Design the inboard cover of a robot's drive wheel. The wheel turns on a fixed axle with its motor inside; the cover closes the hub, holds one bearing and drives the disc of a brake. Distances run from the hub's joint face toward the brake.

- Hub: outside 128 mm, bore 116, six M3 threads on a 122 circle.
- Bearing 6003 (17 × 35 × 10), from -3 to +7; its outer ring turns with the wheel.
- Axle: 17 mm through the cover.
- Stator: begins at -8.
- Brake: face at +8 with a 52 mm opening; friction disc 5 thick, from 11.5 to 16.5, with a 30.2 mm square hole; behind the disc, a 44 mm recess that ends at 20.
- Loads: 12 N m braking; 300 N on the tyre, about half of it on this bearing.
- 600 a year.

Bearing seat and hub spigot must share one axis, so both are turned in one chucking from 6061-T6. The spigot is 3 mm deep and 0.06 under the hub's bore. The bearing seat is 34.98 mm, a tight fit, because the load travels round the turning outer ring. Behind it a relief keeps the cover off the inner ring.

The flange is 4 mm thick. Its six 3.2 mm holes leave 1.4 mm of metal outside them, enough for 12/(6 × 0.061) = 33 N a screw.

A 48 mm boss enters the brake's opening with 2 mm all round. Beyond it a 30 mm square, 7 mm long, is milled for the disc. Its corners are rounded by the 40 mm blank. Braking presses its flats with about 7 MPa. A 20 mm bore clears the axle by 1.5.

The model, in CadQuery:

```python
"""Hub cover. The hub's joint face is at z = -20, and the brake lies toward -z."""

import cadquery as cq

HUB_D = 128
HUB_BORE = 116
HUB_FACE = -20
HUB_PCD = 122
HUB_SCREWS = 6
HUB_HOLE = 3.2
INNER_BEARING = (17, 35, 10)
COVER_IN = -17
HUB_COVER_T = 4
SQUARE, SQUARE_ROOT, SQUARE_L = 30, -31, 7  # the hub of the brake's disc


def turned(*corners):
    """A solid of revolution about z from (radius, z)."""
    return cq.Workplane("XZ").polyline(corners).close().revolve(360, (0, 0, 0), (0, 1, 0))


SEAT_GRIP = 0.02


def hub_cover_blank():
    r, spigot, seat = HUB_D / 2, HUB_BORE / 2 - 0.03, (INNER_BEARING[1] - SEAT_GRIP) / 2
    back, floor, end = HUB_FACE - HUB_COVER_T, COVER_IN - INNER_BEARING[2], SQUARE_ROOT - SQUARE_L
    return turned((10, end), (19, end), (20, end + 1), (20, SQUARE_ROOT), (24, SQUARE_ROOT), (24, back), (r - 0.5, back), (r, back + 0.5), (r, HUB_FACE), (spigot, HUB_FACE),
                  (spigot, COVER_IN - 0.5), (spigot - 0.5, COVER_IN), (seat + 0.5, COVER_IN), (seat, COVER_IN - 0.5), (seat, floor), (15, floor), (15, floor - 1), (10, floor - 1))


around_square = (
    cq.Workplane("XY", origin=(0, 0, SQUARE_ROOT))
    .circle(SQUARE)
    .rect(SQUARE, SQUARE)
    .extrude(-SQUARE_L)
)
screw_holes = (
    cq.Workplane("XY", origin=(0, 0, HUB_FACE))
    .polarArray(HUB_PCD / 2, 0, 360, HUB_SCREWS)
    .circle(HUB_HOLE / 2)
    .extrude(-HUB_COVER_T)
)

result = hub_cover_blank().cut(around_square).cut(screw_holes)
```
